A starter battery must stay down on a machine that hammers all day and rides on trailers.

Datum: the deck's top face, under the middle of the battery's width.
- Battery 175 mm wide and 190 mm high, 17.5 kg, on a 4 mm rubber mat. Its top edges have a 6 mm radius.
- Other parts stop it from sliding lengthwise.
- Two M8 threads in the deck, 110.5 mm to each side of the middle.
- The hold-down crosses the top between the terminals, in line with the threads, 32 mm from the middle of the battery's 242 mm length. The nearest terminal clamp begins 23 mm from that line and must not be touched.
- Upward shocks of 5 g: 860 N.
- One person removes it with a spanner to change the battery.
- Damp, some acid mist.
- 60 a year.

A strap over the top with two screws is the least that holds the battery and still comes off quickly. Flat bar of 40 × 3 mm in S355 needs no outline cutting: it is bent four times and drilled.

The inside is 177 mm wide and 192 mm high. The width leaves 1 mm on each side of the battery: bent bar varies by about 0.5 mm, so with only 0.2 mm to spare in all, some straps wouldn't go over. Its bends have a 4.5 mm inner radius, which fits over the battery's 6 mm edges. The width of 40 mm leaves 3 mm to the nearest terminal clamp.

The feet turn outward and carry 9 mm holes 221 mm apart.

The weakest place is the bend at the foot. The strap lies off the battery's middle, so a shock tips the battery about its nearer end, which is 89 mm from the strap and 121 mm from the middle. To hold it takes 860 × 121 / 89 = 1170 N, or 585 N in each leg, 20.5 mm from its screw. That is 12 N m on a section of 40 × 3 mm, or 200 MPa, about 56% of the steel's yield.

The height keeps the battery still. Battery and mat stand 194 mm high. A strap of that height, with its feet on the deck, would have no squeeze at all, so a battery that is a little low would rattle. At 192 mm the feet start 2 mm above the deck, and the screws press the battery onto its mat. They are tightened evenly to about 1 N m, and no further: the feet stay clear of the deck, and a hard pull would bend them. This gives each leg the 585 N that keeps the battery down through the shock, at about the stress above. So light a pull doesn't keep the screws from shaking loose, so they need thread lock, fresh at each change of battery.

The part in FreeCAD (millimetres):

```python
"""Battery strap."""

import FreeCAD as App
import Part
from FreeCAD import Vector

CLEAR = {3: 3.2, 4: 4.5, 6: 6.6, 8: 9, 10: 11, 12: 13.5, 16: 17.5, 20: 22, 22: 22.5}
BEND = 1.5
SIDE_PLAY = 1  # on each side of the battery, since bent bar varies by 0.5
BATTERY = (175, 242, 190)
STRAP_W = 40
STRAP_T = 3
STRAP_FOOT = 34
MAT_T = 4
STRAP_LIFT = 2  # the feet's height over the deck before the screws press the battery down


def row(gap, at=(0, 0)):
    """Two spots side by side."""
    return [(at[0] - gap / 2, at[1]), (at[0] + gap / 2, at[1])]


def mirrored(corners):
    """A whole outline from its right half."""
    return corners + [(-c[0], *c[1:]) for c in corners[::-1] if c[0]]


def rounded(shape, spots, radius):
    """The shape with its edges across the strap at these (x, z) spots rounded."""
    middles = [Vector(x, 0, z) for x, z in spots]
    edges = [e for e in shape.Edges if any(e.CenterOfMass.distanceToPoint(m) < 1e-3 for m in middles)]
    return shape.makeFillet(radius, edges)


def holes(shape, d, spots):
    """The shape with through holes along Z."""
    return shape.cut([Part.makeCylinder(d / 2, 4000, Vector(*spot, -2000)) for spot in spots])


STRAP_SCREWS = BATTERY[0] + 2 * STRAP_T + STRAP_FOOT + 6

x, top = BATTERY[0] / 2 + SIDE_PLAY, BATTERY[2] + MAT_T
end = x + STRAP_FOOT + 2

# The two sides of the bent bar, with sharp corners
near = mirrored([(end, STRAP_LIFT), (x, STRAP_LIFT), (x, top)])
far = mirrored([(end, STRAP_LIFT + STRAP_T), (x + STRAP_T, STRAP_LIFT + STRAP_T), (x + STRAP_T, top + STRAP_T)])
points = [Vector(px, -STRAP_W / 2, pz) for px, pz in near + far[::-1]]
part = Part.Face(Part.makePolygon(points + points[:1])).extrude(Vector(0, STRAP_W, 0))

# Bends: the inner radius, then the outer one
inner = BEND * STRAP_T
part = rounded(part, near[2:4] + [far[1], far[4]], inner)
part = rounded(part, far[2:4] + [near[1], near[4]], inner + STRAP_T)

part = holes(part, CLEAR[8], row(STRAP_SCREWS))

result = part
Part.show(result)
```
